Closes a micro servo's gear room, carries its output and takes two M2 mounting screws 27.8 mm apart. Heights in mm from the servo's underside, X from mid-case.
- Seat: 16.4, on a 22.6 x 12.0 case with 0.6 high lips, 20.7 x 10.1 outside, that stop short of the corners.
- X 5.45: a 10.0 wheel at 17.3 to 18.4; the output gear, 9.6 across at 21.4 to 25.4, with a 4.9 journal above. Its lug (radius 3.3 to 4.8, 32 degrees wide, top 26.2) points to +X at centre and must stop 90 degrees each way.
- X -0.55: a fixed 1.0 pin up to 26.6, a 9.8 wheel up to 16.9, a 9.6 wheel at 18.8 to 21.1, a 3.8 pinion up to 25.4.
- X -6.25: the motor's pinion, 2.3 across, up to 18.1.
- Four 1.2 thread-forming screws on 19.6 x 9.0, ending at 20.5.
- The horn's hub starts at 27.4.

Stall puts 0.147 N m on the stops, and the horn 10 N sideways at 28.7. Expect dust. 200,000 a year.

Bearing, pin socket, stops and screw pilots must agree with each other, so one core forms them all in an ABS moulding, parted under the ears.

The hood ends at 23.0. Only a round tower and a smaller lobe rise above that, over the output gear and the 3.8 pinion. The tower is 11.7 mm outside and 9.9 inside, which leaves a 0.9 mm wall and just clears the gear.

A sleeve hangs from the tower's roof, bored 5.0 mm for the journal. Two shoulders beside it begin 106 degrees from +X: 90 of travel plus half the lug. At stall one takes 0.147 / 0.004 = 37 N. The pin's end sits in a 1.02 mm socket under the lobe.

The 10.0 mm wheel would nearly touch the drafted side walls and cut into the end wall, so these are scooped to 10.3. Pilots of 1.0 mm are 5.4 deep, and the screws enter 4.1. The ears are 2.1 mm thick, with holes slotted to their tips.

The model, in CadQuery:

```python
"""Top case."""

import math

import cadquery as cq

CASE_L = 22.8
CASE_W = 12.2
WALL, DRAFT, EDGE_R = 1.0, 0.5, 0.2
TOP_SEAM, EAR_TOP, CASE_TOP, TOWER_TOP, SPLINE_TOP = 16.4, 18.5, 23.0, 27.2, 29.9
EAR_SPAN, EAR_R, EAR_EDGE_R, ROOT_R = 32.6, 0.8, 0.1, 0.3
MOUNT_PITCH, MOUNT_D, MOUNT_SLOT = 27.8, 2.1, 1.0  # for two M2 screws
HOOD_R, NOSE_L, NOSE_H = 0.6, 0.8, 0.6
TOWER_D, TOWER_INSET, LOBE_D, WAIST_R, TOWER_EDGE_R, TOWER_ROOT_R = 11.7, 0.1, 5.8, 0.4, 0.3, 0.15
PIP_D, PIP_TOP_D, PIP_H = 2.6, 1.5, 0.25
PANEL_X, PANEL_L, PANEL_W, PANEL_DEPTH = -6.9, 6.4, 10.3, 0.1
DIMPLE_D, DIMPLE_DEPTH = 1.9, 0.25
ROOM_R = 0.5
TOWER_BORE, LOBE_BORE, B_SCOOP, OUTPUT_SCOOP = 9.9, 4.1, 10.3, 10.1  # room for the gears
TOWER_CEILING, SLEEVE_D = 26.3, 6.4  # the output's bearing hangs from it
LEAD_IN, SEAT_PLAY, CASE_PLAY = 0.2, 0.04, 0.1
WELL_Z = 15.8
SCREW_GRID, CLEAR_D, PILOT_D, PILOT_DEPTH = (19.6, 9.0), 1.3, 1.0, 5.4
BOSS_R = 1.5
STAGES = ((0.2, 9, 48), (0.25, 9, 39), (0.3, 9, 31), (0.4, 7, 23))
FACES = (0.8, 1.1, 2.3, 4.0)
WHEEL_GAPS, END_PLAY = (0.3, 0.4, 0.4, 0.3), 0.05  # under each wheel, and at each thrust face
BORE_CHAMFER = 0.1
JOURNAL_PLAY = 0.1  # one moulding in another; a shaft from below centres the output gear
THRUST_D = 2.2  # the bosses at both ends of the pin
PIN_D, PIN_L, PIN_Z = 1.0, 12, 14.6  # trapped between two blind seats
OUTPUT_X = (CASE_L - TOWER_D) / 2 - TOWER_INSET
CENTRES = [module * (pinion + wheel) / 2 for module, pinion, wheel in STAGES]
PIN_X = OUTPUT_X - CENTRES[3]
A_Z = WELL_Z + WHEEL_GAPS[0]
B_Z = A_Z + FACES[0] + WHEEL_GAPS[1]
C_Z = B_Z + FACES[1] + WHEEL_GAPS[2]
OUTPUT_Z = C_Z + FACES[2] + WHEEL_GAPS[3]
GEARS_TOP = OUTPUT_Z + FACES[3]
JOURNAL_D = 4.9
TRAVEL, LUG_ANGLE, SHOULDER_ANGLE = 90, 32, 16  # travel each way from centre


def lean(height):
    """How far a drafted wall leans over that height."""
    return height * math.tan(math.radians(DRAFT))


def level(z, down=False):
    """The workplane at that height, looking up or down."""
    return cq.Workplane(cq.Plane((0, 0, z), (1, 0, 0), (0, 0, -1 if down else 1)))


def block(length, width, radius, z0, z1):
    """A drafted block with rounded corners, from z0 up to z1."""
    outline = cq.Sketch().rect(length, width).vertices().fillet(radius)
    return level(z0).placeSketch(outline).extrude(z1 - z0, taper=DRAFT)


def cone(x, z, d, top_d, height):
    """An upright cone on the case's centre line."""
    return cq.Workplane(obj=cq.Solid.makeCone(d / 2, top_d / 2, height, cq.Vector(x, 0, z), cq.Vector(0, 0, 1)))


ceiling, journal_d = CASE_TOP - PANEL_DEPTH - WALL, JOURNAL_D + JOURNAL_PLAY
tower_h = TOWER_TOP - ceiling
tower = (
    cone(OUTPUT_X, ceiling, TOWER_D, TOWER_D - 2 * lean(tower_h), tower_h)
    .rotate((OUTPUT_X, 0, 0), (OUTPUT_X, 0, 1), 180)  # its seam goes inside the lobe
    .union(cone(PIN_X, ceiling, LOBE_D, LOBE_D - 2 * lean(tower_h), tower_h))
)
tower = tower.edges().filter(lambda e: e.BoundingBox().zlen > WALL).fillet(WAIST_R)
tower = tower.faces(">Z").edges().fillet(TOWER_EDGE_R)
tower = tower.union(cone(PIN_X, TOWER_TOP, PIP_D, PIP_TOP_D, PIP_H))
# A blend at its root, which runs out at the hood's edges
root = (
    level(ceiling).center(OUTPUT_X, 0).circle(TOWER_D / 2 + ROOT_R).extrude(CASE_TOP - ceiling)
    .union(level(ceiling).center(PIN_X, 0).circle(LOBE_D / 2 + ROOT_R).extrude(CASE_TOP - ceiling))
)
tower = tower.union(root)
ledge = tower.faces("|Z").filter(lambda f: abs(f.Center().z - CASE_TOP) < EDGE_R).val()
tower = tower.newObject(ledge.innerWires()[0].Edges()).fillet(TOWER_ROOT_R)
tower = tower.intersect(block(CASE_L, CASE_W, HOOD_R, TOP_SEAM, SPLINE_TOP))

envelope = (
    block(EAR_SPAN, CASE_W, EAR_R, TOP_SEAM, EAR_TOP)
    .faces(">Z").edges().fillet(EAR_EDGE_R)
    .union(block(CASE_L, CASE_W, HOOD_R, TOP_SEAM, CASE_TOP))
    .union(block(CASE_L + 2 * WALL, CASE_W - 2 * EDGE_R, HOOD_R, TOP_SEAM, CASE_TOP))
)

# Hood over the gears, bevelled at the motor end
case = block(CASE_L, CASE_W, HOOD_R, TOP_SEAM, CASE_TOP).faces(">Z").edges().fillet(EDGE_R)
case = case.cut(
    cq.Workplane("XZ", origin=(-CASE_L / 2, 0, CASE_TOP))
    .polyline([(-NOSE_L, -2 * NOSE_H), (2 * NOSE_L, NOSE_H), (-NOSE_L, NOSE_H)])
    .close()
    .extrude(CASE_W, both=True)
)

# Ears, blended into the hood and flush with its sides, with slotted holes
case = case.union(level(TOP_SEAM).rect(2 * EAR_SPAN, 2 * CASE_W).extrude(EAR_TOP - TOP_SEAM))
case = (
    case.edges()
    .filter(lambda e: abs(e.Center().z - EAR_TOP) < 1e-3 and e.Length() < CASE_L)
    .fillet(ROOT_R)
    .intersect(envelope)
)
case = case.cut(
    level(TOP_SEAM)
    .pushPoints([(-MOUNT_PITCH / 2, 0), (MOUNT_PITCH / 2, 0)])
    .circle(MOUNT_D / 2)
    .extrude(EAR_TOP - TOP_SEAM)
)
case = case.cut(
    level(TOP_SEAM)
    .pushPoints([(-EAR_SPAN / 2, 0), (EAR_SPAN / 2, 0)])
    .rect(EAR_SPAN - MOUNT_PITCH, MOUNT_SLOT)
    .extrude(EAR_TOP - TOP_SEAM)
)
case = case.union(tower)

# Sunk panel and its dimple
case = case.cut(
    level(CASE_TOP, down=True).center(PANEL_X, 0).rect(PANEL_L, PANEL_W).extrude(PANEL_DEPTH, taper=45)
)
ball = (DIMPLE_D**2 / 4 + DIMPLE_DEPTH**2) / (2 * DIMPLE_DEPTH)
case = case.cut(
    cq.Workplane("XZ", origin=(PANEL_X, 0, CASE_TOP - PANEL_DEPTH - DIMPLE_DEPTH + ball)).sphere(ball)
)

# Gear room, scooped for the 10.0 wheel and the output gear, with the bores of tower and lobe
room = block(CASE_L - 2 * WALL, CASE_W - 2 * WALL, ROOM_R, TOP_SEAM, ceiling)
case = case.cut(room.faces(">Z").edges().fillet(ROOT_R))

# Four drafted bosses round the screws, run into the corners of the walls
screw_x, screw_y = SCREW_GRID[0] / 2, SCREW_GRID[1] / 2
wall_x, wall_y = (CASE_L - 1.5 * WALL) / 2, (CASE_W - 1.5 * WALL) / 2
bosses = (
    level(ceiling, down=True)
    .moveTo(wall_x, wall_y)
    .lineTo(screw_x - BOSS_R, wall_y)
    .lineTo(screw_x - BOSS_R, screw_y)
    .tangentArcPoint((screw_x, screw_y - BOSS_R), relative=False)
    .lineTo(wall_x, screw_y - BOSS_R)
    .close()
    .extrude(ceiling - TOP_SEAM, taper=DRAFT)
    .mirror("XZ", union=True)
    .mirror("YZ", union=True)
)
case = case.union(bosses)

for x, d, z0, z1 in (
    (OUTPUT_X, B_SCOOP, TOP_SEAM, C_Z - CASE_PLAY),
    (OUTPUT_X, OUTPUT_SCOOP, TOP_SEAM, ceiling),
    (OUTPUT_X, TOWER_BORE, OUTPUT_Z, TOWER_CEILING),
    (PIN_X, LOBE_BORE, OUTPUT_Z, TOWER_CEILING),
):
    case = case.cut(level(z0).center(x, 0).circle(d / 2).extrude(z1 - z0, taper=DRAFT))

# Bearing sleeve with the stop shoulders for the output gear's lug, and the pin's boss
sleeve_h = TOWER_CEILING - GEARS_TOP - CASE_PLAY
sleeve = level(TOWER_CEILING, down=True).center(OUTPUT_X, 0).circle(SLEEVE_D / 2).extrude(sleeve_h)
for side in (1, -1):
    middle = side * (TRAVEL + (LUG_ANGLE + SHOULDER_ANGLE) / 2)
    sides = [math.radians(middle + turn) for turn in (-SHOULDER_ANGLE / 2, SHOULDER_ANGLE / 2)]
    corners = [(OUTPUT_SCOOP / 2 * math.cos(a), OUTPUT_SCOOP / 2 * math.sin(a)) for a in sides]
    sleeve = sleeve.union(
        level(TOWER_CEILING, down=True)
        .center(OUTPUT_X, 0)
        .polyline([(0, 0), *corners])
        .close()
        .extrude(sleeve_h)
    )
case = case.union(sleeve)
case = case.union(level(GEARS_TOP + END_PLAY).center(PIN_X, 0).circle(THRUST_D / 2).extrude(WALL))

# Output bearing (greased), pin socket and screw pilots, each with a lead-in
case = (
    case.copyWorkplane(level(GEARS_TOP + CASE_PLAY, down=True))
    .pushPoints([(OUTPUT_X, 0)])
    .cskHole(journal_d, journal_d + 2 * LEAD_IN, 90)
)
case = (
    case.copyWorkplane(level(GEARS_TOP + END_PLAY, down=True))
    .pushPoints([(PIN_X, 0)])
    .cskHole(PIN_D + SEAT_PLAY / 2, PIN_D + 2 * BORE_CHAMFER, 90, PIN_Z + PIN_L + END_PLAY - GEARS_TOP)
)
case = (
    case.copyWorkplane(level(TOP_SEAM, down=True))
    .rarray(*SCREW_GRID, 2, 2)
    .cskHole(PILOT_D, CLEAR_D, 60, PILOT_DEPTH)
)

result = case
```
